A greenhouse fogger stands on two parallel beams slung between roof pipes, and this is one of those beams. Taking the fogger's centre as zero along the beam, 28 mm hanger tubes are welded upright on its top at -935 and +1065, and two M8 bolts come up through it at ±105 to clamp the fogger's base onto its top face. Two cross members, 50 high, are welded to its inner side at ±210. At worst it carries 630 N, shared by the two bolts, in warm wet air; water that gets into the hangers must find a way out. It may run up to 500 past either hanger, and cost matters more than looks. We need 200 a year.

With 630 N between supports 2,000 apart, bending decides the section. I take 50 × 30 × 1.2 galvanised tube, standing on its narrow side, because it is stock, needs no coating afterwards except at the welds, and only has to be sawn to 2,500 and drilled.

The bolt holes are the weak place: about 290 N m, own weight included, on some 1,800 mm³ gives 160 MPa. The grade promises 270 MPa tensile strength but no yield, so I want a proof load on the first pair.

Tightening an M8 across a hollow tube would crush 1.2 mm walls. The top wall is therefore opened to 12.2 for a spacer tube, while the bottom wall keeps a 9 mm hole for the spacer to stand on. Under each hanger an 8 mm hole goes through both walls, so the hanger drains straight through the rail.

CAD program (build123d, mm):

```python
"""Rail."""

from build123d import *

DOWN = (0, 0, -1)
SIDES = (-1, 1)
ON = (Align.CENTER, Align.CENTER, Align.MIN)
CUT = Mode.SUBTRACT
CLEAR = {3: 3.4, 4: 4.5, 5: 5.5, 6: 6.6, 8: 9}  # ISO 273 medium
RAIL_W, RAIL_H, RAIL_WALL, RAIL_R = 30, 50, 1.2, 3
RAIL_FAR = 1180
RAIL_L = 2500
BAYS = ((-935, 130), (1065, 180))  # y of each pair of hangers, height of its roof pipe
DRAIN_D = 8  # under each hanger, through both walls
MOUNT_Y = 105  # M8 bolts go up through the rails into the fogger's base
SPACER_D = 12


def aim(at, z, x=None):
    """A place with its z axis along the given way."""
    return Plane(at, x_dir=x, z_dir=z).location


def turned(*points):
    """Half the section of a round piece, from (diameter, z) corners."""
    with BuildSketch(Plane.XZ) as half:
        Polygon(*[(d / 2, z) for d, z in points], align=None)
    return half.sketch


def hole(at, along, d, depth, **more):
    """A drilled hole; more: tap, tap_depth, pitch, ream, countersink."""
    return dict(at=list(at), along=list(along), d=d, depth=depth, **more)


def bores(holes):
    """What drills, taps and reamers take away."""
    cutters = []
    for h in holes:
        d = h.get("ream", h["d"])
        with BuildPart() as cutter:
            revolve(turned((0, 0), (d, 0), (d, h["depth"]), (0, h["depth"] + 0.3 * d)))
            if "tap" in h:
                Cylinder(h["tap"] / 2, h["tap_depth"], align=ON)
            if "countersink" in h:
                Cone(h["countersink"] / 2, d / 4, h["countersink"] / 2 - d / 4, align=ON)
        cutters.append(aim(h["at"], h["along"]) * cutter.part)
    return cutters


RAIL_HOLES = [*[hole((0, side * MOUNT_Y, RAIL_H / 2), DOWN, d, depth) for side in SIDES for d, depth in ((CLEAR[8], RAIL_H + 1), (SPACER_D + 0.2, 3))],
              *[hole((0, y, RAIL_H / 2), DOWN, DRAIN_D, RAIL_H + 1) for y, _ in BAYS]]
w = RAIL_W
h = RAIL_H
wall = RAIL_WALL
r = RAIL_R
start = RAIL_FAR - RAIL_L
end = RAIL_FAR
holes = RAIL_HOLES

with BuildPart() as tube:
    with BuildSketch(Plane.XZ.offset(-end)):
        RectangleRounded(w, h, r)
        RectangleRounded(w - 2 * wall, h - 2 * wall, r - wall, mode=CUT)
    extrude(amount=end - start)
    if holes:
        add(bores(holes), mode=CUT)

result = tube.part
```
